- Closes the rim of a chain case between its two side walls, and keeps fingers out.
- Datum: the lower shaft. The upper shaft is 203 mm away, on a line that rises 40 degrees.
- The walls are 57.15 mm apart, with round ends of 80 mm radius about each shaft. The outer one comes off for service, and this part comes with it; the inner one stays on the machine.
- The chain's links reach 64 mm from each shaft, and a tension roller reaches 73 mm below the shafts' line.
- Small grain enters by slots 10.3 mm wide in the walls and must get out again.
- A 12 mm test finger must not pass.
- The case hangs in dusty grain and swings as the machine moves.
- One per machine, 400 a year.

The roller sets the size: it reaches 73 mm, so the band's inside runs at 75 mm, also 11 mm clear of the chain. The outside is then at 77.7 mm, which leaves 2.3 mm of wall edge for the weld.

The band carries little, so it is 2.66 mm S235. It is laser cut as a flat strip 57.15 mm wide, rolled to one radius at both ends, welded to the outer wall and powder coated with it.

Its two ends do not meet. The 11 mm gap between them lies at 230 degrees from the shafts' line, the lowest point of the case as it hangs. Whatever passes a 10.3 mm slot can drop out there, and a 12 mm finger cannot get in. The open joint saves a weld across the strip, but its width must be held: over 12 mm it lets the finger in, and under 10.3 mm it can keep grain back. So the ends are set against an 11 mm gauge bar while the band is tacked to the wall.

CAD program (CadQuery, mm):

```python
"""Upper band. The lower shaft is at the origin and the shafts' line lies along x; on the machine that line rises 40 degrees."""

import cadquery as cq

INCH = 25.4
SHEET = 2.66
LOWER_L = 287
UPPER_L = 203
BAND_R = 75
CASE_W = 2.25 * INCH
DRAIN_W, DRAIN_ANGLE = 11, {LOWER_L: 142, UPPER_L: 230}  # the gap is wider than the walls' slots and narrower than a finger, and lies at the case's lowest point; the entry for LOWER_L is for another case
length = UPPER_L

drain = (
    cq.Workplane("XY")
    .transformed(rotate=(0, 0, DRAIN_ANGLE[length]))
    .center(BAND_R, 0)
    .box(4 * SHEET, DRAIN_W, CASE_W)
)

band = (
    cq.Workplane("XY")
    .center(length / 2, 0)
    .slot2D(length + 2 * (BAND_R + SHEET), 2 * (BAND_R + SHEET))
    .slot2D(length + 2 * BAND_R, 2 * BAND_R)
    .extrude(CASE_W / 2, both=True)
    .cut(drain)
)

result = band
```
